This plate ties together the arms, undercarriage and electronics of a crop-spraying drone. Datum: body centre, x left, y back, z up; mm.

- Eight arm forks on top, every 45° from 22.5°: M3 screws at 191 and 225.5 along the radius, 23 either side. Each pulls outward with 530 N. Beyond 237 along that radius the forks drop below the plate's top.
- M3 posts on top: radius 214 every 45° from 0°; radius 135 every 90° from 45°; (±73, ±73); y 133 at x −13.5, 11.5, 29 and 67.
- M3 posts below: (±70, ±95), (±54, −119).
- Circuit board, M3: radius 82 every 90° from 0°.
- Undercarriage clamps, M4: x ±125, y ±146 and ±174, hanging 210 N in all and pressing up with 640 N in a hard landing.
- Grommet for a 12 mm hole in a 2 mm panel, 18 mm free seat, at (−30, −140).
- Wet, with crop chemicals. Low mass matters. 100 a year.

The plate is flat, full of holes and pulled in its own plane, so I rout it from phenolic laminate, which weighs about half as much as aluminium and does not corrode. At 3 mm, a fork's 530 N spread over four M3 screws gives 530 / (4 x 3 x 3) = 15 MPa of bearing pressure.

An octagon 460 mm across flats puts a corner under each fork and leaves 16 mm from the outer posts' centres to the edge. I cut the corners back to 237 mm so that they clear the forks where those drop below the plate. The new corners are rounded to 6 mm.

Holes are 3.4 mm for M3 and 4.5 mm for M4. Around the grommet an 18 mm recess thins the plate to the 2 mm that its groove takes.

The model, in FreeCAD:

```python
"""Lower plate."""

import math
import FreeCAD as App
import Part
from FreeCAD import Vector

SIDES = (1, -1)


def sin(degrees):
    return math.sin(math.radians(degrees))


def cos(degrees):
    return math.cos(math.radians(degrees))


def turned(x, y, degrees):
    return x * cos(degrees) - y * sin(degrees), x * sin(degrees) + y * cos(degrees)


def four(x, y):
    return [(x, y), (-x, y), (-x, -y), (x, -y)]


CLEAR = {3: 3.4, 4: 4.5}
DECK_FLATS = 460
LOWER_T = 3
STATIONS = [247.5 + 45 * k for k in range(8)]  # the first two are the red nose arms
POST_D, POST_R = 8, 214
INNER_POST_R = 135  # with these four the top deck, which stands on the posts, buckles at 2.4 times full thrust
POSTS = [turned(POST_R, 0, 45 * k) for k in range(8)] + [turned(INNER_POST_R, 0, 45 + 90 * k) for k in range(4)]
LOWER_CORNER_R = 237
GROMMET_HOLE = 12
GROMMET_GROOVE = 2
GROMMET_SEAT = 18
LOWER_GROMMET = (-30, -140)
MAIN_AT = (48, 133)
MAIN_SCREWS = 38
AUX_AT = (-1, 133)
XT60_SCREWS = 25
HINGE_R = 258
FORK_FEET = [(x, s * 23) for x in (-67, -32.5) for s in SIDES]
GEAR_D = 18
SADDLE_X = 125
HOOP_Y = 160
SADDLE_SCREW = GEAR_D / 2 + 5
GEAR_SADDLES = four(SADDLE_X, HOOP_Y)
PACK = (130, 230, 50)  # the battery, which slides in from behind between the posts below
TRAY_POSTS = four((PACK[0] + POST_D) / 2 + 1, 95) + [(s * 54, -(PACK[1] + POST_D) / 2) for s in SIDES]  # four guide the pack, and two stop it
BOARD_SCREWS = [turned(82, 0, 90 * k) for k in range(4)]
HOOD_POSTS = four(73, 73)


def at_stations(points):
    return [turned(HINGE_R + x, y, a) for a in STATIONS for x, y in points]


PANEL_SCREWS = [(x + s * apart / 2, y) for (x, y), apart in ((MAIN_AT, MAIN_SCREWS), (AUX_AT, XT60_SCREWS)) for s in SIDES]
SADDLE_SCREWS = [(x, y + s * SADDLE_SCREW) for x, y in GEAR_SADDLES for s in SIDES]
SHORT_POSTS = HOOD_POSTS + PANEL_SCREWS
LOWER_SCREWS = at_stations(FORK_FEET) + POSTS + SHORT_POSTS
LOWER_HOLES = {CLEAR[3]: LOWER_SCREWS + TRAY_POSTS + BOARD_SCREWS, CLEAR[4]: SADDLE_SCREWS, GROMMET_HOLE: [LOWER_GROMMET]}

# an octagon with its corners cut off at LOWER_CORNER_R
half_flat = (LOWER_CORNER_R - DECK_FLATS / 2 * cos(22.5)) / sin(22.5)
corners = [Vector(*turned(DECK_FLATS / 2, y, 45 * k), 0) for k in range(8) for y in (-half_flat, half_flat)]
outline = Part.Face(Part.makePolygon(corners + corners[:1]))
plate = outline.extrude(Vector(0, 0, LOWER_T))
plate = plate.makeFillet(6, [e for e in plate.Edges if abs(e.CenterOfMass.z - LOWER_T / 2) < 1e-3])

holes = [
    Part.makeCylinder(d / 2, LOWER_T + 2, Vector(x, y, -1))
    for d, places in LOWER_HOLES.items()
    for x, y in places
]
plate = plate.cut(holes)
plate = plate.cut(Part.makeCylinder(GROMMET_SEAT / 2, LOWER_T, Vector(*LOWER_GROMMET, GROMMET_GROOVE)))

result = plate
Part.show(result)
```
